A desk robot watches for the table's edge with infrared lamps and light sensors that lie flat on circuit boards. This part bends the light of one of them. Eight go into each robot, 160,000 a year.

Datum: the board's face, on the lamp's axis. The light leaves square to the board and must go on turned 60° toward the front. The lamp needs room 4.5 mm across, 2.2 mm front to back and 2.2 mm high.

The part lies in a pocket of an opaque housing, 4.5 mm across and 5.3 mm front to back, with its floor 3.0 mm from the board. A slot 2.7 mm wide in that floor runs from 1.35 mm behind the axis out through the front, and is free to 7.6 mm from the board. The board closes the pocket. Dry indoor air, no load but its own weight.

A mirror would need a coating; total reflection needs only a smooth face. In polycarbonate (index 1.58) it starts at 39° from the normal. A face that leans 30° to the beam is met at 60°, so it reflects everything and turns the light by the 60° asked. The exit face stands square to the new direction, so the beam isn't bent again.

The guide is 2.4 mm wide at the flange, which clears the slot by 0.15 mm a side. Its tip ends 7.2 mm from the board, inside the 7.6 available.

A flange of 4.2 × 5 mm, 0.8 mm thick, rests on the pocket's floor. Two feet of 1.1 mm reach back to 0.1 mm from the board, which so traps the part without screws or glue. They stand in front of and behind the lamp, with about 2.3 mm between them.

At 160,000 a year it is injection moulded, in a polished mould. With no draft over their 4.2 mm, the guide's two flat sides would drag as the part leaves the mould. So they lean 1° each, from 2.4 mm apart at the flange to 2.25 mm at the tip.

CAD program (CadQuery, mm):

```python
"""Edge prism. Turns one beam 60 degrees toward -Y by total reflection; the origin lies on the board's face."""

from math import cos, radians, sin, tan
import cadquery as cq

DRAFT = 0.6
OPTIC_ROOM = 2.2
PRISM_W, PRISM_L, PRISM_SEAT, BEAM_W, BEAM_ANGLE = 4.2, 5, -3, 2.4, 60


def lean(height, angle=DRAFT):
    """How far a drafted wall leans over its height."""
    return abs(height) * tan(radians(angle))


def polar(radius, angle):
    return radius * cos(radians(angle)), radius * sin(radians(angle))


def downward(z):
    """A workplane at height z that faces -Z."""
    return cq.Workplane(cq.Plane((0, 0, z), (1, 0, 0), (0, 0, -1)))


back = BEAM_W / 2
tip = (-back, PRISM_SEAT - BEAM_W / tan(radians(BEAM_ANGLE / 2)))
front = cq.Vector(*tip) + cq.Vector(*polar(BEAM_W, 180 - BEAM_ANGLE))
end = tip[1] - 1  # clear of the tip

guide = (
    cq.Workplane("YZ")
    .polyline([(back, PRISM_SEAT), tip, (front.x, front.y), (front.x - 0.05, PRISM_SEAT)])
    .close()
    .extrude(BEAM_W, both=True)
)
# drafts the flat sides
guide = guide.intersect(downward(PRISM_SEAT).rect(BEAM_W, 2 * PRISM_L).extrude(PRISM_SEAT - end, taper=1))

seat_height = -OPTIC_ROOM - PRISM_SEAT
more = lean(seat_height)
seat_outline = cq.Sketch().rect(PRISM_W + 2 * more, PRISM_L + 2 * more).vertices().fillet(0.5 + more)
seat = downward(-OPTIC_ROOM).placeSketch(seat_outline).extrude(seat_height, taper=DRAFT)

peg_height = OPTIC_ROOM - 0.1
pegs = (
    cq.Workplane("XY", origin=(0, 0, -OPTIC_ROOM))
    .pushPoints([(0, side * (PRISM_L / 2 - 0.7)) for side in (-1, 1)])
    .circle(1.1 / 2 + lean(peg_height, 2))
    .extrude(peg_height, taper=2)
)

result = guide.union(seat).union(pegs)
```
